- The underside of a drone's left outer wing, from the root joint to the winglet, about 750 mm long.
- Datum: trailing edge at the root, forward and outward. The chord is 302 mm at the root and about 178 mm at the tip; the surface is supplied, 22 mm deep at most.
- It meets the upper skin at the parting plane, and rests on ribs no more than 116 mm apart. An 8 mm tube, bonded in behind the leading edge, laps the seam of the two skins.
- An elevon hinges on a line through a point 3.7 mm behind and 594 mm out, swept back 7.1°. Its bay runs from 196 mm inboard of that point to the tip; the skin ends 4.5 mm ahead of the hinge.
- At that point a pushrod with ends 4 mm wide comes through, between a horn 17 mm under the hinge and a servo 38 mm ahead of it. A fairing 7.6 mm wide is bonded under the skin, over the rod and its opening.
- Air load: 500 Pa. Skin temperature: -25 to 65 °C. Rain.
- 200 a year.

I need a smooth outside, low mass and cheap tooling for 200 a year. PC-ABS sheet, vacuum-formed into a hollow tool, gives all three: the outer face lies against the tool and takes its shape. The wall is 0.95 mm.

Taken as a flat strip clamped between ribs, the widest bay sees ½ × 0.0005 × (116/0.95)² = 3.7 MPa. It would sink about 1.4 mm; the curve of the airfoil reduces that.

Forming wants an open shape without undercuts, so the skin stops at the parting plane, 0.08 mm short of it to leave room for glue. A router then trims the root, the tip and the elevon's bay. Inner corners have a radius of 2.1 mm, which a 4 mm cutter can follow.

The pushrod gets a slot 5.2 mm wide, open to the elevon's bay and reaching 41.5 mm ahead of the hinge. The rod's ends have 0.6 mm free on each side.

The model, in CadQuery:

```python
"""Left lower skin."""

import math
import cadquery as cq

MID = 217  # height of the wing root's parting plane in the aircraft
WING_WALL = 0.95
BOND = 0.08  # each skin stops this far from its parting plane
SEAM = 0.8  # open joint between body and wing
FOIL = [(0, 0, 0), (0.02, 11, 9), (0.08, 22, 15), (0.2, 32, 20), (0.35, 35, 22), (0.55, 31, 20), (0.75, 21, 14), (0.9, 10, 7), (1, 1.5, 1.5)]
TE_R = FOIL[-1][1]
ROOT_X, ROOT_Y, ROOT_CHORD, SEAM_ANGLE = 239, 199, 302, 7.6  # trailing edge at the wing joint
LE_SWEEP, TE_SWEEP, DIHEDRAL = 21.6, 12, 0.6
TIP_Y, TIP_RUN, TIP_FOIL = 950, 755, 0.8  # the winglet is bonded on at TIP_Y
HINGE_AT = (-3.7, 594)
HINGE_SWEEP = 14.7
ELEVON_Y = 600
ELEVON_GAP = 2.4
COVE = 4.5
ROD_SLOT = (41.5, 5.2)
TRIM_R = 2.1


def sin(degrees):
    return math.sin(math.radians(degrees))


def cos(degrees):
    return math.cos(math.radians(degrees))


def tan(degrees):
    return math.tan(math.radians(degrees))


def spline(xs, ys):
    """The batten curve through these points, as a function."""
    h = [b - a for a, b in zip(xs, xs[1:])]
    lean, bend = [0.0], [0.0]
    for k in range(1, len(h)):
        pivot = 2 * (h[k - 1] + h[k]) - h[k - 1] * lean[-1]
        lean.append(h[k] / pivot)
        bend.append((6 * ((ys[k + 1] - ys[k]) / h[k] - (ys[k] - ys[k - 1]) / h[k - 1]) - h[k - 1] * bend[-1]) / pivot)
    bend.append(0.0)
    for k in range(len(h) - 1, 0, -1):
        bend[k] -= lean[k] * bend[k + 1]

    def value(x):
        k = sum(x >= knot for knot in xs[1:-1])
        t = (x - xs[k]) / h[k]
        return ys[k] * (1 - t) + ys[k + 1] * t - h[k] ** 2 * t * (1 - t) * ((2 - t) * bend[k] + (1 + t) * bend[k + 1]) / 6
    return value


ORDINATE = spline([math.sqrt(r[0]) for r in FOIL], [r[2] for r in FOIL])
SEAM_FRAME = cq.Location((ROOT_X, ROOT_Y, MID), (0, 0, 1), SEAM_ANGLE)  # X along the joint, Y outboard
WING = SEAM_FRAME * cq.Location((0, 0, 0), (1, 0, 0), DIHEDRAL)


def foil(share, chord, thick):
    """Height of the airfoil at a share of its chord, with a round trailing edge."""
    return (thick * ORDINATE(math.sqrt(share)) + (1 - thick) * TE_R * share) * math.sqrt(1 - math.exp(2 * (share - 1) * chord / TE_R))


def wing_edges(run):
    """Leading and trailing edge at this distance from the root, in the wing's frame."""
    return ROOT_CHORD - run * tan(LE_SWEEP - SEAM_ANGLE), -run * tan(TE_SWEEP - SEAM_ANGLE)


def wing_height(x, run):
    le, te = wing_edges(run)
    return foil(min(max((le - x) / (le - te), 0), 1), le - te, 1 + (TIP_FOIL - 1) * run / TIP_RUN)


SHARES = [*(0.45 * (1 - cos(90 * k / 16)) for k in range(16)), *(1 - 0.55 * (k / 22) ** 2.6 * (1.6 - 0.6 * k / 22) - 2e-4 * (k / 22 * (22 - k)) for k in range(22, -1, -1))]


def foil_line(heights, wall):
    """Points (x, height) from the leading to the trailing edge, moved inward by wall."""
    ring = [(heights[1][0], -heights[1][1]), *heights, (heights[-2][0], -heights[-2][1])]
    ways = [cq.Vector(a[1] - b[1], b[0] - a[0], 0).normalized() * wall for a, b in zip(ring, ring[2:])]
    return [(x + n.x, h + n.y) for (x, h), n in zip(heights, ways)]


def wing_half(wall=0.0, past=10):
    """Lower half of an outer wing as a solid on its parting plane, longer than the skin; with wall, the room inside it."""
    wires = []
    for run in (-past, TIP_RUN + 15 + past):
        le, te = wing_edges(run)
        xs = [le + (te - le) * u for u in SHARES]
        line = foil_line([(x, wing_height(x, run) * (0 < u < 1)) for x, u in zip(xs, SHARES)], wall)
        wires.append(
            cq.Workplane("XZ", origin=(0, run, 0))
            .spline([(x, -h) for x, h in line], parameters=list(range(len(line))))
            .close()
            .val()
        )
    return cq.Workplane(obj=cq.Solid.makeLoft(wires, True))


def seen_from(frame, point):
    return (frame.inverse * cq.Location(point)).toTuple()[0]


HINGE_PLAN = cq.Location((*HINGE_AT, 0), (0, 0, 1), HINGE_SWEEP - SEAM_ANGLE)  # in the wing's frame: X ahead of the hinge, Y along it
SPAR = WING * HINGE_PLAN


def along_hinge(x, y):
    """How far along the hinge from the horn the plane at y lies, x ahead of the hinge; y counts from the aircraft's middle, as in ELEVON_Y and TIP_Y."""
    return (y - SPAR.toTuple()[0][1] - x * sin(HINGE_SWEEP)) / cos(HINGE_SWEEP)


def skin_plan():
    """What is left of a wing skin after trimming, as a block in the wing's frame."""
    root = [seen_from(HINGE_PLAN, (x, SEAM, 0))[:2] for x in (-30, ROOT_CHORD + 10)]
    cut = [(x, along_hinge(x, y)) for x, y in ((170, TIP_Y - 0.1), (COVE, TIP_Y - 0.1), (COVE, ELEVON_Y - ELEVON_GAP / 2), (-80, ELEVON_Y - ELEVON_GAP / 2))]
    rod_slot = (
        cq.Workplane("XY", origin=((ROD_SLOT[0] - 5) / 2, 0, 0))
        .box(ROD_SLOT[0] + 5, ROD_SLOT[1], 120)
        .edges("|Z")
        .fillet(TRIM_R)
    )
    plan = (
        cq.Workplane("XY", origin=(0, 0, -BOND))
        .polyline(root + cut)
        .close()
        .extrude(-50)
        .edges("|Z")
        .edges(cq.selectors.NearestToPointSelector((*cut[2], -BOND - 25)))
        .fillet(TRIM_R)
        .cut(rod_slot)
    )
    return cq.Workplane(obj=plan.val().moved(HINGE_PLAN))


result = wing_half().intersect(skin_plan()).cut(wing_half(WING_WALL))
```
